- Joins a micro servo's shaft to a sheet-metal bracket. One robot has two: one turns its head sideways, one tilts it.
- Datum: the shaft's outer end.
- Shaft: 4.8 mm spline with 20 teeth, standing 3.5 mm out of a round boss 11.4 mm across. A 1.6 mm pilot hole runs into its end.
- Beside the boss, a gear housing reaches 8.6 mm from the axis and stops 4.3 mm below the datum.
- The bracket is 1 mm thick and lies flat, 1.5 mm beyond the datum. It has 3.2 mm wide slots at 8 mm radius. One bracket can be held at four points 90° apart, the other at only two.
- Torque: 0.08 N m at stall.
- The bracket must come off and go on again with a screwdriver.
- 10,000 a year.

With only two fixing points, stall puts 0.08 / 0.008 / 2 = 5 N on each. That is small, but a 1.5 mm disc gives a tapping screw hardly any thread. Four bosses of 4.2 mm therefore stand under the disc at 8 mm radius. With them a 2x6 screw has 4.5 mm of plastic, over two diameters.

PA6 is tough enough to take the threads and the spline's teeth, and moulding forms the teeth and the screws' pilot holes at once. The socket is 3 mm deep on a 3.5 mm shaft, which leaves 0.5 mm above the servo's boss. The 7.4 mm hub keeps about 1.1 mm of wall at the socket's flared mouth.

The disc is 21.5 mm across, so it backs the bracket all round the screws. A 2.4 mm centre hole passes the screw into the shaft. The mould parts at the disc's underside, with draft both ways.

The part in CadQuery (millimetres):

```python
"""Horn. Round four-hole horn for the micro servo spline. z = 0 is the floor of its socket."""

import math

import cadquery as cq

DRAFT = 1
SPLINE_DEEP = 0.25
MICRO_SPLINE, MICRO_PILOT = (4.8, 20), 1.6
HORN_D, HORN_T, HORN_HUB_D, HORN_SOCKET, HORN_HOLE, HORN_SCREW_R = 21.5, 1.5, 7.4, 3, 2.4, 8
HORN_BOSS_D = 4.2  # gives each bracket screw two diameters of thread


def spline_points(d, teeth):
    """A servo spline's V teeth."""
    points = []
    for k in range(2 * teeth):
        r, a = d / 2 - SPLINE_DEEP * (k % 2), math.radians(k * 180 / teeth)
        points.append((r * math.cos(a), r * math.sin(a)))
    return points


spline = cq.Workplane("XY").polyline(spline_points(*MICRO_SPLINE)).close().extrude(-HORN_SOCKET)
lead_in = cq.Solid.makeCone(
    MICRO_SPLINE[0] / 2 + 0.15, MICRO_SPLINE[0] / 2 - 0.35, 0.5, pnt=cq.Vector(0, 0, -HORN_SOCKET)
)
hub = (
    cq.Workplane("XY")
    .circle(HORN_HUB_D / 2)
    .polarArray(HORN_SCREW_R, 0, 360, 4)
    .circle(HORN_BOSS_D / 2)
    .extrude(-HORN_SOCKET, taper=DRAFT)
)
inside = HORN_D / 2 - 0.1
horn = (
    cq.Workplane("XY")
    .circle(HORN_D / 2)
    .extrude(HORN_T, taper=2 * DRAFT)
    .union(hub)
    .edges(cq.selectors.BoxSelector((-inside, -inside, -0.1), (inside, inside, 0.1), boundingbox=True))
    .fillet(0.4)
    .faces(">Z")
    .workplane(origin=(0, 0, HORN_T))
    .hole(HORN_HOLE)
    .faces(">Z")
    .workplane(origin=(0, 0, HORN_T))
    .polarArray(HORN_SCREW_R, 0, 360, 4)
    .hole(MICRO_PILOT)
    .cut(spline)
    .cut(cq.Workplane(obj=lead_in))
)

result = horn
```
